- This part lines the inside of a ring binder's cover and shuts three loose boards in separate pockets.
- **Outer film:** 0.3 mm soft PVC, 315 mm high and 596 mm wide as it lies, with 5 mm corner radii. The two are joined round the rim and along both hinges.
- **Hinge strips:** 4.5 mm wide, starting 19.4 mm from the spine's centre line, measured along the film. From lying open, they fold 87° up to shut the binder and 101° back, behind the spine.
- **Cover boards:** 269 × 306 × 2 mm, 4.5 mm inside the outer film's edge.
- **Spine board:** 2 mm thick, 298 mm high, reaching 15.9 mm each side of the centre line.
- **Ring mechanism:** stands on this part over the spine, held by two 4 mm rivets, 141 mm above and below the middle.
- Damp must not reach the boards, and the cover is wiped clean.
- 50,000 are needed a year.

Soft PVC film, 0.3 mm thick, welds to the outer film by high frequency. It is laid flat over the boards, and the electrode draws it down, welds it and trims it in one stroke. The shape has to suit that stroke.

- **Shoulders.** The film comes down from each cover board at 45°, with rounded upper edges. A vertical 2 mm step would stretch it more sharply. The pocket leaves 3 mm beside the board at its floor and nearly 0.2 mm at its rounded top.
- **Rim.** A flat land 1.5 mm wide runs all round. The pocket corners have 3.5 mm radius inside the 5 mm outline, so the land keeps its width there.
- **Spine ends.** The film slopes down over 7 mm from the end of the spine board to the rim weld.
- **Hinges.** Two beads, 0.25 mm high and 2 mm apart, stand between three weld lines.
- **Holes.** Two of 4.2 mm pass the rivets and fit the tray's locating pins.

The part in FreeCAD (millimetres):

```python
"""Inner skin."""

from math import cos, degrees, radians, sin, tan
import FreeCAD as App
import Part
from FreeCAD import Vector

COVER_H = 315
PANEL_W = 277  # from the hinge to the fore edge
CORNER_R = 5
LIFT = 7
SPINE_FLAT = 20
SPINE_R, SPINE_ANGLE = 20, 27
HINGE_LAND = 0.5
HINGE_R = 10
BEAD_R, BEAD_H, BEAD_PITCH = 1, 0.25, 2  # two beads stand between the three weld lines of a hinge
RIM_WELD = 1.5
SHOULDER_R, SHOULDER_ANGLE = 2, 45  # the inner skin climbs from a weld on to a board
SKIN_T = 0.3
BOARD_T = 2  # covers and spine
BOARD_INSET = 3  # from the welds
SPINE_BOARD_H, SPINE_BOARD_ANGLE = 298, 17
RIVET_PITCH = 282
RIVET_HOLE_D = 4.2


def polar(length, angle):
    return Vector(length * cos(radians(angle)), 0, length * sin(radians(angle)))


def run(moves, start=(0, 0), heading=0, left=0, y=0):
    """A line of straights (a length) and bends (radius, angle to the left), shifted sideways by left, in the cross-section at y."""
    point = Vector(start[0], y, start[1]) + polar(left, heading + 90)
    path = []
    for move in moves:
        if isinstance(move, tuple):
            radius, angle = move
            radius = radius - left if angle > 0 else radius + left
            chord = 2 * radius * sin(radians(abs(angle) / 2))
            half_chord = 2 * radius * sin(radians(abs(angle) / 4))
            middle = point + polar(half_chord, heading + angle / 4)
            end = point + polar(chord, heading + angle / 2)
            path.append(Part.Arc(point, middle, end).toShape())
            heading += angle
        else:
            end = point + polar(move, heading)
            path.append(Part.LineSegment(point, end).toShape())
        point = end
    return path


def end_point(path):
    return path[-1].valueAt(path[-1].LastParameter)


def face_under(path, floor):
    """The cross-section between a line and a floor height, out from the middle of the spine."""
    start, end = path[0].valueAt(path[0].FirstParameter), end_point(path)
    rest = Part.makePolygon([end, Vector(end.x, end.y, floor), Vector(0, end.y, floor), start])
    return Part.Face(Part.Wire(path + rest.Edges))


def rounded_block(width, height, radius, bottom, top):
    """A centred block with rounded upright edges."""
    block = Part.makeBox(width, height, top - bottom, Vector(-width / 2, -height / 2, bottom))
    upright = [edge for edge in block.Edges if abs(edge.Curve.Direction.z) > 0.5]
    return block.makeFillet(radius, upright)


def top_edges(shape):
    return max(shape.Faces, key=lambda face: face.CenterOfMass.z).Edges


RIVETS = [(0, -RIVET_PITCH / 2), (0, RIVET_PITCH / 2)]
SEAM = [SPINE_FLAT / 2, (SPINE_R, SPINE_ANGLE), HINGE_LAND, (HINGE_R, LIFT - SPINE_ANGLE)]
HINGE = end_point(run(SEAM))
BEAD_ANGLES = [(LIFT - SPINE_ANGLE + s * degrees(BEAD_PITCH / HINGE_R)) / 2 for s in (1, -1)]
FORE_EDGE = end_point(run([*SEAM, PANEL_W]))
OPEN_W = 2 * FORE_EDGE.x
POCKET_W, POCKET_H, POCKET_R = PANEL_W - RIM_WELD - HINGE_LAND, COVER_H - 2 * RIM_WELD, CORNER_R - RIM_WELD
POCKET = App.Placement(HINGE, App.Rotation(Vector(0, 1, 0), -LIFT)) * App.Placement(
    Vector(HINGE_LAND + POCKET_W / 2, 0, 0), App.Rotation()
)


def cover_block():
    """The outline of the open cover with its rivet holes, as a tall block."""
    block = rounded_block(OPEN_W, COVER_H, CORNER_R, -PANEL_W, PANEL_W)
    for x, y in RIVETS:
        block = block.cut(Part.makeCylinder(RIVET_HOLE_D / 2, 2 * PANEL_W, Vector(x, y, -PANEL_W)))
    return block


def pockets(grow, margin=10):
    """All that lies under the inner skin, grown by a thickness: three board pockets and the hinge beads on the seam."""
    spread = 2 * grow * tan(radians(SHOULDER_ANGLE / 2))
    end = COVER_H / 2 + margin

    # Pocket of a cover board, with a foot that sinks into the weld land
    board = rounded_block(
        POCKET_W + spread, POCKET_H + spread, POCKET_R + spread / 2, grow - BOARD_T, grow + BOARD_T
    )
    board = board.makeChamfer(BOARD_T, top_edges(board))  # the 45 degree shoulder
    board = board.makeFillet(SHOULDER_R + grow, top_edges(board))
    board.Placement = POCKET
    form = board

    # Pocket of the spine board, sloping down to the rim weld at both ends
    hollow = [SPINE_FLAT / 2, (SPINE_R - BOARD_T, SPINE_BOARD_ANGLE), (SHOULDER_R, -SHOULDER_ANGLE), BOARD_INSET]
    section = face_under(run(hollow, (0, BOARD_T), left=grow, y=SPINE_BOARD_H / 2), 0)
    slope = Vector(0, (POCKET_H - SPINE_BOARD_H) / 2, -BOARD_T)
    slope.normalize()
    ramp = section.extrude(slope * margin)
    form = form.fuse(section.extrude(Vector(0, -SPINE_BOARD_H, 0)))
    form = form.fuse(ramp).fuse(ramp.mirror(Vector(0, 0, 0), Vector(0, 1, 0)))

    # Weld lands and hinge beads
    seam = face_under(run([*SEAM, PANEL_W + margin], left=grow, y=end), -margin)
    form = form.fuse(seam.extrude(Vector(0, -2 * end, 0)))
    for angle in BEAD_ANGLES:
        centre = end_point(run([*SEAM[:-1], (HINGE_R, angle)], left=BEAD_H - BEAD_R))
        bead = Part.makeCylinder(BEAD_R + grow, 2 * end, Vector(0, 0, -end))
        bead.rotate(Vector(0, 0, 0), Vector(1, 0, 0), 90)
        bead.translate(centre)
        form = form.fuse(bead)

    return form.fuse(form.mirror(Vector(0, 0, 0), Vector(1, 0, 0))).removeSplitter()


result = pockets(SKIN_T).common(cover_block()).cut(pockets(0)).removeSplitter()
Part.show(result)
```
